A lap tray with a robot arm slides onto a wheelchair's armrests, and this part is the shelf under each armrest that guides it on; we need 200 a year, for indoor use with spilled drinks. It hangs from a hardwood runner, 12 mm wide, 32 high and 315 long, with an 18 mm plywood tray above. Measured from the middle of the runner's underside, two steel clamp legs, 36 wide and 3 thick, lie 110 mm each way along it with their tops level with that underside, from 6.5 to 26 mm inward; each leg carries an M5 hand screw 18 mm inward, whose 16 mm head must be free to rise to 10 mm below the runner, and bends slightly under its 300 N, none of which may reach this part.

The shelf only guides, so wood will do, but the two clamp legs have to be let into it and leave it thin there. Oak-faced birch plywood, varnished, resists splitting across those thin places better than a solid strip.

It is 9 mm thick, which keeps it above the rising screw heads. It is 32 mm wide and as long as the runner. The pockets are 3.5 mm deep for 3 mm legs, so a leg can bend by half a millimetre before it touches; 5.5 mm of wood remains below. They are 45 mm wide, with 4.5 mm corners that a router cutter can leave. A 6.5 mm hole passes each hand screw.

Routing is done from the top in one set-up. Six screw holes on the runner's centre line, three at each clamp, are drilled and countersunk from below in a jig. Screws of 55 mm pass lip and runner and go 14 mm into the tray. The two inner corners are rounded to 12 mm.

The model, in build123d:

```python
"""Runner lip. z = 0 is its underside, so the runner's underside lies at z = 9; x points inward from the runner's middle, and y runs along it."""

from build123d import *

WOOD_D = 3.5
WOOD_CLEAR = 4
RUNNER_L = 315
RUNNER_W = 12
LIP_W, LIP_T, LIP_CORNER = 32, 9, 12
CLAMP_IN = 18
CLAMP_Y = 110
CLAMP_PASS = 6.5
CHANNEL_W = 36
CHANNEL_T = 3
CHANNEL_PLAY = 0.5
CHANNEL_REACH = 40
POCKET_CORNER = 4.5
RUNNER_SCREWS = [s * CLAMP_Y + y for s in (-1, 1) for y in (-22, 0, 22)]  # three at each clamp


def outline(points, plane=Plane.XY):
    """A polygon; a third number rounds that corner."""
    with BuildSketch(plane) as sketch:
        Polygon(*[p[:2] for p in points], align=None)
        for p in points:
            if len(p) > 2 and p[2]:
                fillet(sketch.vertices().sort_by_distance((p[0], p[1], 0))[0], p[2])
    return sketch.sketch


def panel(u0, u1, v0, v1, plane=Plane.XY, r=0):
    return outline([(u0, v0, r), (u1, v0, r), (u1, v1, r), (u0, v1, r)], plane)


SIDES = (1, -1)
CLAMP_HOLES = [(CLAMP_IN, s * CLAMP_Y) for s in SIDES]


def channel_pockets():
    half = CHANNEL_W / 2 + POCKET_CORNER
    return [panel(RUNNER_W / 2, CHANNEL_REACH + 2 * CHANNEL_PLAY, y - half, y + half, r=POCKET_CORNER) for _, y in CLAMP_HOLES]


def from_below(ys):
    return [Plane((0, y, 0), z_dir=(0, 0, -1)) for y in ys]


def lip_plan():
    return outline([(-RUNNER_W / 2, -RUNNER_L / 2), (LIP_W - RUNNER_W / 2, -RUNNER_L / 2, LIP_CORNER), (LIP_W - RUNNER_W / 2, RUNNER_L / 2, LIP_CORNER), (-RUNNER_W / 2, RUNNER_L / 2)])


with BuildPart() as lip:
    extrude(lip_plan(), LIP_T)
    with Locations(*from_below(RUNNER_SCREWS)):
        CounterSinkHole(WOOD_CLEAR / 2, WOOD_D, None, 90)
    with Locations(*CLAMP_HOLES):
        Hole(CLAMP_PASS / 2)
    for pocket in channel_pockets():
        extrude(Pos(0, 0, LIP_T) * pocket, -CHANNEL_T - CHANNEL_PLAY, mode=Mode.SUBTRACT)

result = lip.part
```
